Please design the piece that keeps a ball bearing's inner ring on a fixed plastic hub. A phone stand's head turns on that bearing.

Zero is the pan axis at the ring's top face. The inner ring is 15 mm in the bore and 17.9 mm outside; the outer ring, which turns, starts at 18.3 mm. The hub ends 0.1 mm below the ring's face and has pilot holes for two 2.2 mm screws at x = ±5; their heads are 4.2 mm across and 1.8 mm high. A motor shaft passes down the centre, 3 mm wide along X and 5 mm along Y. The motor's boss hangs 3.7 mm above the ring.

A tap that tips the stand levers on the bearing with 0.15 N m. It's dry indoor use, 60,000 a year.

The lever of 0.15 N m across about 17 mm lifts one side of the ring with some 9 N. A flat disc of 0.8 mm galvanised steel carries that easily, and a compound die pierces and blanks it in one stroke.

It is 17.4 mm across. That covers 1.2 mm of the inner ring all round and stays inside its 17.9 mm edge, so it can't rub on the turning ring. Because the hub ends 0.1 mm low, the screws clamp the disc on the ring and not on plastic.

The centre opening is a slot of 4.2 × 5.8 mm and not a round hole. It clears the flatted shaft by 0.6 and 0.4 mm, and leaves 1.7 mm of steel between the slot and each 2.4 mm screw hole. Disc and screw heads together stand 2.6 mm high, 1.1 mm short of the motor's boss.

CAD program (FreeCAD, mm):

```python
"""Hub washer."""

import FreeCAD as App
import Part
from FreeCAD import Vector

CLEAR_D = 2.4
INNER_SHOULDER_D = 17.4
PLATE_T, HUB_SCREW_X, WASHER_SLOT = 0.8, 5, (4.2, 5.8)
HUB_SCREWS = [(-HUB_SCREW_X, 0), (HUB_SCREW_X, 0)]

washer = Part.makeCylinder(INNER_SHOULDER_D / 2, PLATE_T)

slot_x, slot_y = WASHER_SLOT
slot = Part.makeBox(slot_x, slot_y, PLATE_T, Vector(-slot_x / 2, -slot_y / 2, 0))
corners = [e for e in slot.Edges
           if abs(e.Vertexes[0].Z - e.Vertexes[-1].Z) > PLATE_T / 2]
slot = slot.makeFillet(1, corners)

screws = [Part.makeCylinder(CLEAR_D / 2, PLATE_T, Vector(x, y, 0)) for x, y in HUB_SCREWS]

result = washer.cut([slot] + screws)
Part.show(result)
```
